Six circuit boards form a 101.6 mm cube, and this cover lies on the outside of each, held by a light press on four magnets that are glued into the board, to locate it against its neighbours and to centre the cube on the next one. From the face's centre, the board below, which stands on its corner in the cube's square, has its sides at 38.5 mm, an opening with edges at 34.5 mm square to those sides and 36.2 mm along the diagonals, M2 screws at 38.6 mm with heads 3.5 mm wide and 1.3 mm high, connectors 4.4 mm square at 43.8 mm, and magnets of 4.76 mm diameter and 3.18 mm length at 42.4 mm, 6.1 mm to either side. One magnet of each pair stands 0.6 mm out of the mating plane and enters the opposite face, where its partner lies as deep; the board's outside is 1.6 mm under that plane. Yearly need: 204.

The cover insulates, locates and takes light press fits, so I cut it by laser from 1.6 mm acetal sheet. That thickness reaches the mating plane and hides the 1.3 mm screw heads.

Two opposite tips carry tabs 4 mm wide that reach the cube's full 50.8 mm. The other two have notches 4.3 mm wide, so faces at right angles key into each other.

The magnets need two kinds of hole. The ones that stand out are located here, in holes cut small and reamed to 4.7 mm for a light press. Over the sunk ones the holes are 5 mm, and they receive the other face's magnet with 0.24 mm of play. These pairs centre the joint and take its twist.

Each connector has a 5.6 mm window. The slots for the screw heads are 4.2 mm wide and run open into the window and the main opening.

The part in CadQuery (millimetres):

```python
"""Overlay. Lies on the board; its tabs and notches locate the faces of a cube. z = 0 is the board's outside, and the mating plane is at z = 1.6."""

import math

import cadquery as cq

PITCH = 101.6
HALF = PITCH / 2
PLY = 1.6  # board and overlay alike
OUTER = 54.4  # a strut's outer edge meets the diagonals here
INNER = 48.8  # and its inner edge here
PAD = 36.2  # inner edge of a corner pad
PAD_FILLET = 8
LONG_TIP = HALF - PLY - 0.1  # a board's tips along x lap over the next board
TAB = 4  # width of the overlay's finger joint
MAGNET_R, MAGNET_Y = 42.4, 6.1
MAGNET_PRESS = 4.7
MAGNET_SOCKET = 5
CONTACT_R = 43.8
CONTACT_WINDOW = 5.6
SCREW_R, SCREW_NOTCH = 38.6, 4.2
CORNERS = (0, 90, 180, 270)


def diamond(tip_x, tip_y):
    """A face's outline: a square on its corner, with clipped tips."""
    wx, wy = OUTER - tip_x, OUTER - tip_y
    return [(tip_x, -wx), (tip_x, wx), (wy, tip_y), (-wy, tip_y), (-tip_x, wx), (-tip_x, -wx), (-wy, -tip_y), (wy, -tip_y)]


def opening(pad=PAD, inner=INNER, corner=PAD_FILLET):
    w = inner - pad
    return (
        cq.Workplane("XY")
        .polyline([(pad, -w), (pad, w), (w, pad), (-w, pad), (-pad, w), (-pad, -w), (-w, -pad), (w, -pad)])
        .close()
        .extrude(PLY)
        .edges("|Z")
        .fillet(corner)
    )


def magnet_spots(hands=(1, -1)):
    """Hand 1 is the sunk magnet of each corner, and -1 the one that stands out."""
    spots = []
    for a in CORNERS:
        c, s = math.cos(math.radians(a)), math.sin(math.radians(a))
        for hand in hands:
            y = hand * MAGNET_Y
            spots.append((MAGNET_R * c - y * s, MAGNET_R * s + y * c))
    return spots


overlay = (
    cq.Workplane("XY")
    .polyline(diamond(LONG_TIP, HALF))
    .close()
    .extrude(PLY)
    .union(cq.Workplane("XY").box(PITCH, TAB, PLY, centered=(True, True, False)))  # tabs along x
)

# notches along y
overlay = (
    overlay.pushPoints([(0, LONG_TIP + 1), (0, -LONG_TIP - 1)])
    .rect(TAB + 0.3, 2)
    .extrude(PLY, combine="cut")
)

overlay = overlay.cut(opening())

overlay = overlay.pushPoints(magnet_spots([-1])).circle(MAGNET_PRESS / 2).extrude(PLY, combine="cut")
overlay = overlay.pushPoints(magnet_spots([1])).circle(MAGNET_SOCKET / 2).extrude(PLY, combine="cut")

overlay = (
    overlay.polarArray(CONTACT_R, 0, 360, 4)
    .rect(CONTACT_WINDOW, CONTACT_WINDOW)
    .extrude(PLY, combine="cut")
)

# room for a screw's head
overlay = (
    overlay.polarArray(SCREW_R - 0.7, 0, 360, 4)
    .slot2D(3 + SCREW_NOTCH, SCREW_NOTCH)
    .extrude(PLY, combine="cut")
)

result = overlay
```
